Workers kneel on concrete in a strapped-on knee pad. The pad has a foam core, a hard shell in front and a thin face between them. That face is the part wanted here: the shell and the upper strap are sewn to it, and the foam will have the same outline once both are laid round the leg; cut flat, the foam is 14 mm narrower.

Heights are from the pad's datum level, up positive.
- The foam's outer face is a half round of 66 mm radius about the leg, with 12 mm straights behind it.
- The shell covers the front from -75 to +54 mm.
- The upper strap is 38 mm wide, centred at +74 mm, and goes round the leg.
- A lower strap, 25 mm wide, lies at -48 mm. Its ends lap 20 mm onto the sides of this face, behind the shell.
- The back of the knee must stay open for bending.
- The edge will be bound with folded tape.
- Abrasion, wet and dust; 300 a year.

This face carries the seams, so its outline follows what is sewn to it. I use 1 mm woven fabric, cut flat on the laser, about 233 mm wide and 186 mm tall, and laid round the foam.

It runs from +98 to -88 mm, which leaves 5 mm above the upper strap and 13 mm below the shell. From +40 to +98 mm it keeps its full width, so the 38 mm strap lies on fabric almost to the pad's rear edges. Below that the sides draw in by 12 to 16 mm, and the bottom narrows to a rounded tongue under the shell. Nothing reaches farther back than 12 mm behind the leg's centre, so the hollow of the knee is free. All corners are rounded by 16 mm or more, because binding tape folds round such a curve without a pleat. The outline is symmetric and serves both knees.

The model, in CadQuery:

```python
"""Knee cover."""

from math import cos, pi, sin
import cadquery as cq

CLOTH = 1
PAD_FOAM = 8
KNEE_R = 58
STRAIGHT = 12

INNER_R = KNEE_R + PAD_FOAM
OUTER_R = INNER_R + CLOTH
MIDDLE_R = INNER_R + CLOTH / 2
BLANK_LENGTH = 2 * STRAIGHT + pi * MIDDLE_R

# corners of one side: along the knee line, z, radius
KNEE_SIDE = ((0, 98, 16), (0, 40, 16), (16, 10, 30), (12, -62, 20), (58, -88, 30))


def unrolled(s):
    """The place in the flat blank of s along the knee line."""
    return s if s <= STRAIGHT else STRAIGHT + (s - STRAIGHT) * MIDDLE_R / KNEE_R


def formed(point, radius):
    """Where a point of the blank comes to lie round the knee, at radius."""
    along = point.x - STRAIGHT
    a = min(max(along / MIDDLE_R, 0), pi)
    rest = along - a * MIDDLE_R
    return cq.Vector(-radius * cos(a) + rest * sin(a), -radius * sin(a) - rest * cos(a), point.y)


def cut_face(edge):
    """The face that one edge of the blank becomes, square to the sheet all along."""
    count = 12 + int(edge.Length() / 5)
    points = edge.positions([i / count for i in range(count + 1)])
    inner = [formed(p, INNER_R - 0.5) for p in points]
    outer = [formed(p, OUTER_R + 0.5) for p in points]
    run = points[-1] - points[0]
    xs = [p.x for p in points]
    level_or_upright = min(abs(run.x), abs(run.y)) < 1e-6

    if not level_or_upright and (max(xs) < STRAIGHT or min(xs) > BLANK_LENGTH - STRAIGHT):
        # a rounded corner that lies wholly in a flat flank
        arc = cq.Edge.makeThreePointArc(inner[0], inner[count // 2], inner[-1])
        chord = cq.Edge.makeLine(inner[-1], inner[0])
        segment = cq.Solid.extrudeLinear(cq.Wire.assembleEdges([arc, chord]), [], outer[0] - inner[0])
        return next(f for f in segment.Faces() if f.geomType() == "CYLINDER")

    rails = [cq.Edge.makeSpline(rail, parameters=list(range(count + 1))) for rail in (inner, outer)]
    if level_or_upright:
        first, last = (cq.Edge.makeLine(inner[i], outer[i]) for i in (0, -1))
        return cq.Face.makeFromWires(cq.Wire.assembleEdges([rails[0], last, rails[1], first]))
    return cq.Face.makeRuledSurface(*rails)


# the flat blank, with its corners rounded
side = [(unrolled(s), z, r) for s, z, r in KNEE_SIDE]
corners = side + [(BLANK_LENGTH - x, z, r) for x, z, r in reversed(side)]
blank = cq.Face.makeFromWires(cq.Wire.makePolygon([cq.Vector(x, z, 0) for x, z, _ in corners], close=True))
for x, z, r in corners:
    corner = [v for v in blank.Vertices() if (v.Center() - cq.Vector(x, z, 0)).Length < 1e-5]
    blank = blank.fillet2D(r, corner)

# the bent sheet, 5 larger than the cover all round
end = STRAIGHT + 5
sheet = (
    cq.Workplane("XY")
    .moveTo(-OUTER_R, end)
    .lineTo(-OUTER_R, 0)
    .threePointArc((0, -OUTER_R), (OUTER_R, 0))
    .lineTo(OUTER_R, end)
    .lineTo(INNER_R, end)
    .lineTo(INNER_R, 0)
    .threePointArc((0, -INNER_R), (-INNER_R, 0))
    .lineTo(-INNER_R, end)
    .close()
    .extrude(max(abs(z) for _, z, _ in corners) + 5, both=True)
)

# cut along the outline; the cover is the lower of the two pieces
outline = cq.Shell.makeShell([cut_face(edge) for edge in blank.outerWire().Edges()])
pieces = sheet.val().split(outline).Solids()
cover = min(pieces, key=lambda piece: piece.BoundingBox().zlen)

result = cq.Workplane(obj=cover)
```
